- Protects the rear end of a target drone's soft fuel bladder from the plywood bulkhead behind it. 150 a year.
- The bladder lies in a smooth tube, 156 mm wide and 88 mm high inside, with corners of 26 mm. The tube ends at the bulkhead.
- The bulkhead's face is flat there, but has the edges of slots and tabs low down.
- On launch 2.8 kg of fuel pushes aft at 6.2 g.
- Every millimetre of length taken here is lost to fuel.
- The bladder is drained, rolled up and pulled out forward for service; the pad stays in place. Petrol may drip on it.

The fuel presses with 2.8 × 60.5 = 170 N. Over the whole end that is about 13 kPa, so a thin soft sheet is enough, provided that it covers the full area. A smaller pad would leave the bladder to rub on the bulkhead round its edge.

I cut it by laser from 3 mm foam sheet. On this flat face it only has to cover edges, and 3 mm costs the bladder about 40 ml of room.

The outline follows the tube, 1 mm smaller all round: 154 × 86 mm with 25 mm corners. It slips into the tube's end without catching, and the bulkhead is then bonded against it. It has no holes, since nothing stands out of the bulkhead here. The foam must be a closed-cell grade that petrol does not swell.

The model, in CadQuery:

```python
"""Tank pad."""

import cadquery as cq

BOND = 0.1  # methacrylate adhesive between a skin and what it lies on

GEAR_FRAME = (556, 9)
PIN_FRAME = (868, 4)
GEAR_Z = -69
TANK_FLOOR = (GEAR_FRAME, PIN_FRAME, GEAR_Z - 4, 4, (40, 40), 16)


def deck_top(deck):
    return deck[2] + deck[3]


TANK_HALF = 78
TANK_HIGH = 88
TANK_R = 26
TANK_PAD_T = 3
LINER_T = 0.8
TANK_Z = deck_top(TANK_FLOOR) + BOND + LINER_T + TANK_HIGH / 2


def make_tank_pad(t, gap=-1):
    return (
        cq.Workplane("XY", origin=(0, TANK_Z, 0))
        .rect(2 * (TANK_HALF + gap), TANK_HIGH + 2 * gap)
        .extrude(t)
        .edges("|Z")
        .fillet(TANK_R + gap)
    )


result = make_tank_pad(TANK_PAD_T)
```
